The circuit board that reads a robot's motor positions sits low on the machine, where oil mist and knocks are common. It needs a housing that goes over it.

- Datum: the middle of a steel back plate, 170 x 124 mm with 7 mm corners and 6 mm thick, which closes the housing. It has M5 threads at (±77, ±54). A gasket between them is 1.2 mm thick when squeezed.
- Board: 136 x 106 x 1.6 mm, fixed inside the housing with M3 screws at (-62, 27), (0, 27), (62, 27), (-62, -46) and (62, -46). Its far side stands 41 mm from the plate; plugs fill the space between.
- On the side x = -85, two M14 x 1.5 threads for sockets, 27 mm from the plate, at y = -6 and -34. Collars up to 24 mm wide seal on the wall round them.
- The board's screws also earth the cable screens, so the housing must conduct.
- 2,000 a year.

It must conduct, stand knocks and keep out oil, and it has bosses and threads inside. A die-cast aluminium box gives all that in one piece, and 2,000 a year justify the mould.

Walls and roof are 4 mm thick, and the box ends 52 mm from the plate. The roof has seats only for the four M5 screws: spare ones, even 1.5 mm deep, would thin it to 2.5 mm and hold nothing. Five bosses reach down from the roof and are milled level at 41 mm, so the board lies flat and its screws make good contact. Their M3 threads are blind, so no oil enters there.

The four M5 screws run through solid corner posts, outside the sealed room, and the gasket seals all round them. Their holes are cast with a taper, from 7.5 to 5.5 mm, so that the mould's pins draw out. Only the head seats, 7 mm deep, are milled, and M5 x 50 screws then reach 5 mm into the plate.

The rim is milled flat for the gasket. The long walls have 1.5° of draft inside and out, the short ones about 2.1° and the corner posts 1.2° to 1.8°, and the board still clears the long walls by nearly 4 mm and the corner posts by about 0.6.

The wall with the two M14 threads slopes by 2.1°, so on the bare casting a 24 mm collar would stand off by about 0.9 mm at one edge and let oil in. Each thread therefore has a flat seat, 25 mm across, milled square to it at x = -83.3; that leaves about 3 mm of wall, and two turns of thread.

The model, in CadQuery:

```python
"""Resolver box."""

import math
import cadquery as cq

DRAFT = 1.5
RDC_SIZE = (170, 124, 52)
RDC_POSTS = (77, 54)
RDC_GASKET = (1.5, 1.2)  # free and squeezed
BOARD_HIGH = 41
BOARD_SCREWS = [(-62, 27), (0, 27), (62, 27), (-62, -46), (62, -46)]
SOCKETS = [(-6, 27), (-34, 27)]  # probe socket and spare, on flat seats in the sloping wall
SLOPE = math.tan(math.radians(DRAFT))


def drafted(wire, width, z0, z1):
    """An outline raised from z0 to z1, shrinking evenly so that its width follows the draft."""
    height = z1 - z0
    top = wire.scale(1 - 2 * height * SLOPE / width).moved(cq.Location((0, 0, height)))
    return cq.Workplane(obj=cq.Solid.makeLoft([wire, top], True)).translate((0, 0, z0))


def rdc_outline():
    wire = cq.Workplane("XY").rect(RDC_SIZE[0], RDC_SIZE[1]).val()
    return wire.fillet2D(7, wire.Vertices())


def rdc_room():
    x, y, post = RDC_SIZE[0] / 2 - 4, RDC_SIZE[1] / 2 - 4, 11
    quarter = [(x, y - post), (x - post, y - post), (x - post, y)]
    points = [(sx * u, sy * v) for sx, sy in ((1, 1), (-1, 1), (-1, -1), (1, -1)) for u, v in quarter[:: sx * sy]]
    wire = cq.Workplane("XY").polyline(points).close().val()
    inner = [v for v in wire.Vertices() if abs(v.X) < x - 1 and abs(v.Y) < y - 1]
    wire = wire.fillet2D(6, inner)
    outer = [v for v in wire.Vertices() if abs(v.X) > x - 1 or abs(v.Y) > y - 1]
    return wire.fillet2D(3, outer)


box = drafted(rdc_outline(), RDC_SIZE[1], -2, RDC_SIZE[2])
box = box.cut(drafted(rdc_room(), RDC_SIZE[1] - 8, -2, RDC_SIZE[2] - 4))

# board bosses
boss_height = RDC_SIZE[2] - 3 - BOARD_HIGH
boss = cq.Solid.makeCone(4.5 - boss_height * SLOPE, 4.5, boss_height, cq.Vector(0, 0, BOARD_HIGH))
box = box.union(cq.Workplane("XY").pushPoints(BOARD_SCREWS).eachpoint(boss))

# cored screw holes
core = cq.Solid.makeCone(3.75, 5.5 / 2, RDC_SIZE[2] - 2, cq.Vector(0, 0, -2))
corners = cq.Workplane("XY").rarray(2 * RDC_POSTS[0], 2 * RDC_POSTS[1], 2, 2)
box = box.cut(corners.eachpoint(core))

# rim
box = box.cut(cq.Workplane("XY", origin=(0, 0, RDC_GASKET[1])).rect(220, 220).extrude(-4))

# screw heads
box = box.cut(
    cq.Workplane("XY", origin=(0, 0, RDC_SIZE[2]))
    .rarray(2 * RDC_POSTS[0], 2 * RDC_POSTS[1], 2, 2)
    .circle(9.5 / 2)
    .extrude(-7)
)

# socket seats, for collars up to 24 wide, and their M14 holes
seats = cq.Workplane("YZ", origin=(-83.3, 0, 0)).pushPoints(SOCKETS)
box = box.cut(seats.circle(25 / 2).extrude(-3))
sockets = cq.Workplane("YZ", origin=(-83.3, 0, 0)).pushPoints(SOCKETS)
box = box.cut(sockets.circle(14 / 2).extrude(9))

# board, M3 threads with their pilot holes
tap = (
    cq.Workplane("XZ", origin=(0, 0, BOARD_HIGH))
    .polyline([(0, 0), (1.5, 0), (1.5, 6), (1.25, 6), (1.25, 7.5), (0, 8.25)])
    .close()
    .revolve(360, (0, 0), (0, 1))
)
box = box.cut(cq.Workplane("XY").pushPoints(BOARD_SCREWS).eachpoint(tap.val()))

result = box
```
